The lid of a PCR instrument latches with a hook that dips through a slot in the deck. Below the slot hangs a plastic cup, open at its lower end, and a spill that gets in would run on across the heat sink to the Peltier modules. This part closes the cup.

Measure from the cup's centre on the sink's flat top. The cup's rim is 19.5 x 8 mm outside, with walls 1.5 mm thick, and ends 1.35 mm above the sink once the deck is screwed down. Inside it the hook's tip sweeps past 2.5 mm above the sink and must touch nothing. A boss of the deck, 10 mm across, stands on the sink 14.25 mm to the left and 8 mm to the rear.

The sink may reach 80 °C; spills and ethanol do get in. 1,500 a year.

Here the rim of the cup does the sealing, and it only needs something soft to press into. I use a pad of closed-cell silicone foam, 2 mm thick, stuck on the sink. The rim squeezes it to 1.35 mm, about a third. Inside the cup it stays near its full 2 mm, half a millimetre below the hook's sweep, so thicker foam would risk being rubbed.

The pad is solid. A ring would have bands only 2 mm wide, awkward to place under a 1.5 mm wall, and spills would stand on the bare sink. Solid, it is also a single die-cut outline with no waste piece to push out.

At 20.5 x 9 mm it is 0.5 mm larger than the rim all round, which allows for placing it by hand. With its corners rounded to 1.5 mm it clears the deck's boss by 0.9 mm.

CAD program (CadQuery, mm):

```python
"""Latch seal."""

import cadquery as cq

GASKET_T = 2
SLOT_L = 11.5
SLOT_W = 5
CUP_L = SLOT_L + 8
CUP_W = SLOT_W + 3
CUP_WALL = 1.5


def foam_frame(t, outside, inside=None):
    """outside and inside: length, width, corner radius."""
    length, width, radius = outside
    frame = (
        cq.Workplane("XY")
        .box(length, width, t, centered=(True, True, False))
        .edges("|Z")
        .fillet(radius)
    )
    if inside:
        frame = frame.cut(foam_frame(t, inside))
    return frame


LATCH_SEAL = (GASKET_T, (CUP_L + 1, CUP_W + 1, CUP_WALL))

result = foam_frame(*LATCH_SEAL)
```
